Closing the top of a small gate valve, the bonnet also carries the screw that lifts the gate. Heights are from the pipe axis: it screws into an M36 x 1.5 neck, 51 mm outside, with its face at 42 mm, where it is seal welded; a 24 mm wedge rises to 37.5 mm inside it; the 10 mm stem is stopped when the 12.5 mm circle of its 45 degree cone reaches 44 mm; five 10 x 16 x 3 mm packing rings stand from 62 mm; two eye bolts, 7.6 mm thick, hinge on 5 mm pins at 75.5 mm, 19.5 mm either side along the pipe; a 17.85 mm sleeve, 30.5 mm long with a 23 mm collar, enters from below and turns between thrust faces at 118.5 and 127.3 mm, each with a 23 mm washer 1 mm thick; and a 28 mm wide gland flange goes in from the side. It bears 204 bar on test, 7.2 kN of stem thrust and 2.45 kN a bolt, with outer walls of 4.8 mm or more; 20,000 a year.

One drop forging in S355 serves as both cover and yoke, so no joint lies between the screw and the shell. It parts through both arms and has 5 degrees of draft.

The window is 30 mm wide and 32 mm high, which admits the sleeve and the flange. The two arms keep about 240 mm² together, so 7.2 kN pulls them at 30 MPa.

The 27 mm column leaves 5.5 mm round the 16 mm stuffing box, and 5.3 mm where the 8 mm fork slots cut closest. The box mouth widens to 17.2 mm at 30 degrees to lead the packing in. The boss is bored 18 mm, so the tool for the box can pass through it from above.

Below, a 25 mm bore takes the raised wedge, and a 45 degree seat narrowing from 12.5 to 10.5 mm stops the stem. The spigot is threaded, with a relief under the shoulder that leaves it 4.25 mm thick, inside the neck. The shell is phosphated after welding.

CAD program (FreeCAD, mm):

```python
"""Bonnet."""

import FreeCAD as App
import Part
from FreeCAD import Vector
from math import radians, sin, tan

draft, blend = 5, 3  # of the forgings
spare = 6  # how far the unfaced forms run on past a machined end
neck_d = 51
joint_z = 42
chamber_d = 25
joint_d = 36
joint_relief = 3
weld_vee = 3
stem_d = 10
shoulder_d, column_d = 50, 27
shoulder_z, column_z = 54.3, 58.3
window_w, window_z, window_r = 30, (82.5, 114.5), 3
arm_t, yoke_w, yoke_z, yoke_r = 15, 48, (70, 124), 16
boss_d, boss_top_z = 29.5, 128
pin_x, pin_z, pin_hole_d = 19.5, 75.5, 5
lug_w, lug_r, lug_root_z, lug_tip_z = 18, 5.5, (61, 90.5), (71.7, 79.5)  # the window trims each lug's top
fork_w, fork_r, fork_x = 8, 20, 33.3  # the sawn slot in each lug
spigot_l = 11
backseat_z, backseat_d, stem_bore_d = 44, 12.5, stem_d + 0.5
box_d, box_floor_z, box_mouth_d, box_mouth_z = 16, 62, 17.2, 81.5  # stuffing box with a 30 degree lead-in
bearing_d, counterbore_d, counterbore_z = 18, 23.5, 118.5
washer_z = boss_top_z - 0.7  # floor of the upper washer's recess
flash_w, flash_h = 5.5, 0.4  # the land that trimming leaves along the parting

origin, axis = Vector(0, 0, 0), Vector(0, 0, 1)


def along(edge, fraction):
    """The point at a fraction of an edge's length."""
    return edge.valueAt(edge.getParameterByLength(fraction * edge.Length))


def corners(part, inside):
    """A part's sharp edges: the inside corners, or the outside ones."""

    def wanted(edge):
        if edge.Degenerated:
            return False
        point = along(edge, 0.4)
        normals = [
            face.normalAt(*face.Surface.parameter(point))
            for face in part.ancestorsOfType(edge, Part.Face)
        ]
        a, b = normals[0], normals[-1]
        if a.getAngle(b) <= radians(14):
            return False
        return part.isInside(point + (a - b).normalize() * 0.05, 1e-6, False) == inside

    return [edge for edge in part.Edges if wanted(edge)]


def filleted(points, radius, picked):
    """A closed polygon with the picked corners rounded."""
    starts, ends, arcs = [], [], []
    for i, p in enumerate(points):
        if i not in picked:
            starts.append(p)
            ends.append(p)
            arcs.append(None)
            continue
        a = (points[i - 1] - p).normalize()
        b = (points[(i + 1) % len(points)] - p).normalize()
        half = a.getAngle(b) / 2
        start, end = p + a * (radius / tan(half)), p + b * (radius / tan(half))
        middle = p + (a + b).normalize() * (radius / sin(half) - radius)
        starts.append(start)
        ends.append(end)
        arcs.append(Part.Arc(start, middle, end).toShape())

    edges = []
    for i, arc in enumerate(arcs):
        if arc:
            edges.append(arc)
        edges.append(Part.LineSegment(ends[i], starts[(i + 1) % len(points)]).toShape())
    return Part.Wire(edges)


def rounded(width, z, radius):
    """A rounded rectangle on the parting plane, between two heights."""
    y = width / 2
    points = [Vector(0, -y, z[0]), Vector(0, y, z[0]), Vector(0, y, z[1]), Vector(0, -y, z[1])]
    return filleted(points, radius, range(4))


def drafted(wire, depth, taper):
    """An outline on the parting plane, drawn out to both sides with draft."""
    end = wire.makeOffset2D(-depth * tan(radians(taper)), join=2).Wires[0]
    front, back = (
        Part.makeLoft([wire, end.translated(Vector(x, 0, 0))], True, True)
        for x in (depth, -depth)
    )
    return front.fuse(back).Solids[0]


def turned(points):
    """A solid of revolution about the stem's axis, from (radius, z) points."""
    profile = [Vector(x, 0, z) for x, z in points]
    return Part.Face(Part.makePolygon(profile + profile[:1])).revolve(origin, axis, 360)


def bonnet_form():
    """The bonnet's forged outside, parted through both arms, before its two ends are turned."""
    tip = pin_x + lug_r
    side = filleted(
        [Vector(x, -lug_w, z) for x, z in (
            (0, lug_root_z[0]), (tip, lug_tip_z[0]), (tip, lug_tip_z[1]), (0, lug_root_z[1]),
            (-tip, lug_tip_z[1]), (-tip, lug_tip_z[0]),
        )],
        lug_r, (1, 2, 4, 5),
    )
    y = lug_w / 2
    section = Part.makePolygon([
        Vector(0, -y, pin_z - 30), Vector(0, y, pin_z - 30), Vector(0, y, pin_z + 30),
        Vector(0, -y, pin_z + 30), Vector(0, -y, pin_z - 30),
    ])
    lugs = Part.Face(side).extrude(Vector(0, 2 * lug_w, 0)).common(drafted(section, tip + 4, draft)).Solids[0]
    lugs = lugs.makeFillet(
        2.5, [e for e in lugs.Edges if abs(along(e, 0.5).y) > 5 and abs(along(e, 0.5).x) > 1]
    )

    arms = drafted(rounded(yoke_w, yoke_z, yoke_r), arm_t / 2, draft)
    arms = arms.makeFillet(2.5, [e for e in arms.Edges if abs(along(e, 0.5).x) > arm_t / 2 - 0.01])

    foot, top = joint_z - spigot_l - spare, window_z[0] + 7.5
    column = Part.Face(filleted(
        [Vector(x, 0, z) for x, z in (
            (0, foot), (neck_d / 2, foot), (neck_d / 2, joint_z + weld_vee + 1), (shoulder_d / 2, shoulder_z),
            (column_d / 2, column_z), (column_d / 2, top), (0, top),
        )],
        4, (3, 4),
    ))
    boss = Part.makeCylinder(
        boss_d / 2, boss_top_z + 2 * spare - window_z[1], Vector(0, 0, window_z[1] - spare)
    )
    form = column.revolve(origin, axis, 360).fuse(boss)
    for limb in (arms, lugs):
        form = form.fuse(limb).Solids[0]
        form = form.makeFillet(blend, corners(form, inside=True)).Solids[0]

    # window
    form = form.cut(drafted(rounded(window_w, window_z, window_r), tip + 4, -draft)).Solids[0]
    form = form.makeFillet(
        2, [e for e in corners(form, inside=False) if pin_z <= along(e, 0.5).z <= counterbore_z]
    ).Solids[0]

    # flash land, up the outside of base, column, arms and boss
    boss_h = boss_top_z + spare - top
    thickness = Vector(1, 0, 0)
    right, left = (column.rotated(origin, axis, angle).extrude(thickness) for angle in (90, -90))
    silhouette = right.multiFuse([
        left,
        Part.makeBox(1, boss_d, boss_h, Vector(0, -boss_d / 2, top)),
        Part.Face(rounded(yoke_w, yoke_z, yoke_r)).extrude(thickness),
    ]).removeSplitter()
    outline = min(silhouette.Faces, key=lambda f: f.CenterOfMass.x).OuterWire
    outline = outline.makeOffset2D(blend).Wires[0].makeOffset2D(flash_h - blend).Wires[0]
    opening = Part.makeBox(
        2 * flash_w, window_w + 4, window_z[1] - window_z[0] + 4,
        Vector(-flash_w, -window_w / 2 - 2, window_z[0] - 2),
    )
    return form.fuse(drafted(outline, flash_w / 2, draft).cut(opening))


# weld bevel, threaded spigot, room for the wedge, backseat, stem bore and stuffing box
r, t, foot, cone = neck_d / 2, joint_d / 2, joint_z - spigot_l, (backseat_d - stem_bore_d) / 2
lower_end = turned([
    (0, foot - spare - 1), (r + 1, foot - spare - 1), (r + 1, joint_z + weld_vee + 1), (r - weld_vee, joint_z),
    (t - 1.25, joint_z), (t - 1.25, joint_z - joint_relief), (t, joint_z - joint_relief), (t, foot + 1), (t - 1, foot),
    (chamber_d / 2, foot), (chamber_d / 2, backseat_z), (backseat_d / 2, backseat_z), (stem_bore_d / 2, backseat_z + cone),
    (stem_bore_d / 2, box_floor_z), (box_d / 2, box_floor_z),
    (box_d / 2, box_mouth_z - (box_mouth_d - box_d) / 2 / tan(radians(30))),
    (box_mouth_d / 2, box_mouth_z), (box_mouth_d / 2, window_z[0] + 1), (0, window_z[0] + 1),
])

r = boss_d / 2  # the boss: counterbore for the sleeve's collar, bearing and top face
upper_end = turned([
    (0, window_z[1] - 0.1), (counterbore_d / 2, window_z[1] - 0.1), (counterbore_d / 2, counterbore_z),
    (bearing_d / 2, counterbore_z), (bearing_d / 2, washer_z), (counterbore_d / 2, washer_z),
    (counterbore_d / 2, boss_top_z), (r - 0.5, boss_top_z), (r + 1, boss_top_z - 1.5),
    (r + 1, boss_top_z + spare + 1), (0, boss_top_z + spare + 1),
])

bonnet = bonnet_form().cut(lower_end).cut(upper_end)
for x, radius, half_width in ((fork_x, fork_r, fork_w / 2), (pin_x, pin_hole_d / 2, lug_w / 2)):  # forks, pin holes
    for side in (x, -x):
        bonnet = bonnet.cut(
            Part.makeCylinder(radius, 2 * half_width, Vector(side, -half_width, pin_z), Vector(0, 1, 0))
        )

result = bonnet
Part.show(result)
```
